The pushrod carries a pipette's thumb stroke down to the bar that moves its pistons, and it alone keeps that bar level. The outermost pistons are 49.5 mm off its axis and may leave level by no more than 0.05 mm.

Datum: the top of the bar's boss, which has an M3 thread 5 mm deep. A fixed tube guides the rod, with a 4.5 mm hole 3 mm long and a 7 mm bore above it. The hole's lower edge is 20.5 mm above the datum with the bar down and 1.1 mm with it up; the bore ends 47.1 mm above the datum with the bar up.

A spring, 5.5 mm inside and 6.7 mm outside, stands on the step between hole and bore and lifts the rod; it needs at least 17 mm. The thumb's 2.5 mm plunger, with a rounded end, must meet the rod 45.5 mm above the datum and stay centred. It pushes with about 13 N. The rod is screwed in from above. Steam, 121 °C. 10,000 a year.

Two guided diameters, as far apart as the tube allows, keep the bar level. The shank is 4.48 mm and the head 6.98 mm, both ground to 0.02 mm of play. With the bar down, the guides span 26.5 mm over their outer edges, so an end piston moves 0.02 / 26.5 × 49.5 = 0.037 mm from level.

The head runs from 44.5 to 47 mm, 0.1 mm inside the tube's end when the bar is up. Its underside seats the spring, with 21 mm left at the lowest position.

A 3 mm hexagon socket, 1.5 mm deep, takes the key for assembly. Afterwards its floor at 45.5 mm meets the plunger and its sides keep it centred.

The M3 stud has a 1 mm relief under the shoulder, so that the shoulder seats squarely on the boss.

The rod is stainless 304, cold headed: the head takes less than 1.4 wire diameters of stock. The thread is rolled before shank and head are ground.

The part in FreeCAD (millimetres):

```python
"""Pushrod."""

import math

import FreeCAD as App
import Part
from FreeCAD import Vector

NECK_BORE = 7
GUIDE_D = 4.5
PUSHROD_D, PUSHROD_L, PUSHROD_HEAD, PUSHROD_HEAD_D = GUIDE_D - 0.02, 44.5, 2.5, NECK_BORE - 0.02  # both are ground, and keep the pushbar level
STUD_D, STUD_L, STUD_NECK_D, STUD_NECK_L, SOCKET_AF, SOCKET_FLOOR = 3, 5, 2.3, 1, 3, 1  # M3

stud = Part.makeCylinder(STUD_D / 2, STUD_L - STUD_NECK_L, Vector(0, 0, -STUD_L))
stud_neck = Part.makeCylinder(STUD_NECK_D / 2, STUD_NECK_L, Vector(0, 0, -STUD_NECK_L))
rod = Part.makeCylinder(PUSHROD_D / 2, PUSHROD_L)
head = Part.makeCylinder(PUSHROD_HEAD_D / 2, PUSHROD_HEAD, Vector(0, 0, PUSHROD_L))
p = stud.multiFuse([stud_neck, rod, head]).removeSplitter()

# takes a key, and then the plunger's rounded end
socket_r = SOCKET_AF / 2 / math.cos(math.pi / 6)
corners = [Vector(socket_r * math.cos(i * math.pi / 3), socket_r * math.sin(i * math.pi / 3), PUSHROD_L + SOCKET_FLOOR)
           for i in range(6)]
socket = Part.Face(Part.makePolygon(corners + corners[:1])).extrude(Vector(0, 0, PUSHROD_HEAD))

result = p.cut(socket)
Part.show(result)
```
